- A bar of square steel tube, 25 mm wide and painted, slides up and down out of an arm. This bush guides it at the arm's mouth.
- Holder: a square steel tube on the arm's end, 31 mm inside, 35 mm outside, 20 mm deep and open at the top.
- An M5 screw enters one side of the holder at mid-depth. Its tip ends 13.5 mm from the bar's axis and must not touch the bar.
- Motion: 280 mm at 80 mm/s, some 30 garments an hour, without greasing, because cloth hangs nearby.
- Side load: about 200 N.
- Warm and damp. It must be replaceable with hand tools.
- 300 a year.

Dry running against paint calls for a plastic, and 300 a year does not pay for an injection mould. Printed PA12 slides well, and this shape needs no support or finishing.

The opening is 25.4 mm square, 0.2 mm clear on each side of the bar, with rounded corners. The outside is 30.6 mm, which drops into the holder with 0.4 mm to spare and leaves a wall of 2.6 mm. Under 200 N the pressure is about 200 / (25 × 20) = 0.4 MPa, so wear should be slow.

A collar 35 mm square and 3 mm thick rests on the holder's rim and stops the bush from being pushed down. Against being drawn up, the M5 screw's tip sits in a 5.3 mm side hole. It enters the wall by 1.8 mm and ends 1 mm short of the bar. Take out that screw, free the bar from its cylinder's rod, and the bush lifts out with the bar.

The model, in CadQuery:

```python
"""Guide bush."""

import cadquery as cq

SLIDE = 25
GUIDE_H = 20


def block(size, z, radius):
    return (
        cq.Workplane("XY", origin=(0, 0, z[0]))
        .rect(size, size)
        .extrude(z[1] - z[0])
        .edges("|Z")
        .fillet(radius)
    )


def make_guide_bush():
    bush = block(2 * 15.3, (0.3, GUIDE_H), 1.5)
    bush = bush.union(block(2 * 17.5, (GUIDE_H, GUIDE_H + 3), 3))
    bush = bush.cut(block(SLIDE + 0.4, (-1, GUIDE_H + 4), 2))
    hole = cq.Workplane("YZ").center(0, GUIDE_H / 2).circle(5.3 / 2).extrude(-20)
    return bush.cut(hole)


result = make_guide_bush()
```
